Four earth wires end in a steel cable box, and they need one common terminal on its right wall. Each is 1/0 AWG, possibly 2/0. One arrives in a ferrule 11 mm across and 20 long; the installer connects the other three, each separately.

Positions in mm, from the duct wall's outer face (y) and the box's underside (z):

- The wall is flat, bare steel, with two M8 bolts at y 519, z 214 and 262.
- The wires come along the wall from the duct end.
- A conduit locknut on the same wall may reach up to z 184.
- The end panel's flange starts at y 542.
- Every wire is tightened from inside the box, to 14 N m.

An earth fault is 30 kA for three cycles. Quantity: 1,000 a year.

Each wire gets its own barrel and set screw, so the installer can add one without loosening another. The four barrels stand one above another at 24 mm, which makes the lug 96 high. Centred on its bolts, it starts 6 mm above the locknut.

An L-shaped extrusion in 6061-T6 gives block and tang in one section. It is sawn to length, drilled, tapped and tinned, to keep the contact faces from oxidising.

The barrels are 13 mm across and 20 deep, which suits the 11 mm ferrule. The M10 set screws enter from the face opposite the wall, where a key can reach them. At 14 N m one presses with about 14 / (0.2 x 0.010) = 7 kN, and 10 mm of thread in the block bears that.

The tang is 6 thick and 28 long, with 9 mm holes for the two M8 bolts. It points away from the wires, so bolts and wires don't compete for room, and ends 10 mm before the panel's flange.

The part in build123d (millimetres):

```python
"""Ground lug. One barrel a wire: the lowest takes the wire with the ferrule, the other three are the installer's.

The origin lies on the box's wall at y 480, z 238, halfway up the lug; x points into the box."""

from build123d import *

CLEAR_M8 = 9
LUG_R, LUG_CHAMFER = 1.5, 1  # corners of the extrusion, and lead-in of the barrels
EARTH_BARRELS, EARTH_PITCH = 4, 24  # an earth wire and a bonding jumper for each of two conduits
EARTH_BARREL_ZS = [(k - (EARTH_BARRELS - 1) / 2) * EARTH_PITCH for k in range(EARTH_BARRELS)]
EARTH_H, EARTH_BOLT_ZS = EARTH_BARRELS * EARTH_PITCH, [-EARTH_PITCH, EARTH_PITCH]
EARTH_W, EARTH_L, EARTH_TANG_T, EARTH_TANG_L, EARTH_BOLT_Y = 26, 24, 6, 28, 39
EARTH_BARREL_D, EARTH_BARREL_X, EARTH_DEPTH = 13, 9.5, 20  # each for one wire to 2/0 AWG
EARTH_SCREW_D = 10
EARTH_SCREW_Y = 11


def across(y=0):
    """The plane square to the barrels at y; its sketch axes are x and z, and it faces -y."""
    return Plane.XZ.offset(-y)


def drill(plane, spots, diameter, depth):
    """Holes square to the plane, reaching depth to both sides of it."""
    with BuildSketch(plane) as holes:
        with Locations(*spots):
            Circle(diameter / 2)
    extrude(holes.sketch, depth, both=True, mode=Mode.SUBTRACT)


def lug_section(width, length, tang_t, tang_l):
    """An L-shaped extrusion: its seat is x = 0, its mouth y = 0, and the tang points to +y."""
    with BuildSketch() as section:
        Polygon((0, 0), (width, 0), (width, length), (tang_t, length), (tang_t, length + tang_l), (0, length + tang_l), align=None)
        fillet(section.vertices(), LUG_R)
    return section.sketch


def barrels(spots, diameter, depth):
    """Flat-bottomed bores with a lead-in, from the lug's mouth."""
    with Locations(*[across() * Location(spot) for spot in spots]):
        CounterSinkHole(diameter / 2, diameter / 2 + LUG_CHAMFER, depth, counter_sink_angle=90)


with BuildPart() as lug:
    extrude(lug_section(EARTH_W, EARTH_L, EARTH_TANG_T, EARTH_TANG_L), EARTH_H / 2, both=True)
    barrels([(EARTH_BARREL_X, z) for z in EARTH_BARREL_ZS], EARTH_BARREL_D, EARTH_DEPTH)
    drill(Plane.YZ.offset(EARTH_W), [(EARTH_SCREW_Y, z) for z in EARTH_BARREL_ZS], EARTH_SCREW_D, EARTH_W - EARTH_BARREL_X)  # tapped M10
    drill(Plane.YZ, [(EARTH_BOLT_Y, z) for z in EARTH_BOLT_ZS], CLEAR_M8, EARTH_TANG_T)

result = lug.part
```
